A vending kiosk stands on four swivelling casters under a thin sheet floor. This part takes each caster's load into the frame.

- Caster: top plate 73 x 73 mm, four M6 bolts on a 58 mm square, centred on the swivel axis. The wheel runs 42 mm off that axis.
- Below the part: the floor sheet, 1.2 mm thick, between it and the caster.
- Above it: a 40 mm wide frame tube, centred on the swivel axis, welded on.
- The bolts go in from above, beside the tube. Their heads are 10 mm across.
- Load: 1.8 kN on one caster, when the kiosk rocks on two.
- Indoors, on floors that are mopped.
- 800 a year.

The caster's plate reaches 36.5 mm from the swivel axis and the tube only 20 mm, so the load has to cross 16.5 mm that the floor sheet alone would not carry stiffly. A flat plate does it.

I make it 90 x 90 x 8 mm in S235. The wheel's offset tips the caster, so its plate's edge presses up with 1,800 x (42 + 29) / (36.5 + 29) = 1,950 N. At the tube's edge that gives 1,950 x 16.5 / (90 x 8² / 6) = 34 MPa. The plate overlaps the caster's by 8.5 mm all round, which leaves an edge to weld to the floor.

The bolt heads clear the tube by 4 mm. The four holes are 6.6 mm, normal clearance for M6. Corners are rounded to 6 mm.

It is laser-cut and drilled, welded in, and powder coated with the frame, which also looks after the mopped floor.

The model, in FreeCAD:

```python
"""Caster pad."""

import FreeCAD as App
import Part
from FreeCAD import Vector

CLEAR = {2: 2.4, 3: 3.4, 4: 4.5, 5: 5.5, 6: 6.6, 8: 9, 10: 11}  # ISO 273 medium clearance holes


def both(v):
    return -v, v


def grid(us, vs):
    return [(u, v) for u in us for v in vs]


def square(side, other=None):
    return grid(both(side / 2), both((other or side) / 2))


CASTER_BOLTS = square(58)
PAD, PAD_T = 90, 8

plate = Part.makeBox(PAD, PAD, PAD_T, Vector(-PAD / 2, -PAD / 2, 0))
corners = [e for e in plate.Edges if abs(e.CenterOfMass.z - PAD_T / 2) < 1e-6]
plate = plate.makeFillet(6, corners)

holes = [Part.makeCylinder(CLEAR[6] / 2, PAD_T, Vector(x, y, 0)) for x, y in CASTER_BOLTS]
plate = plate.cut(holes)

result = plate
Part.show(result)
```
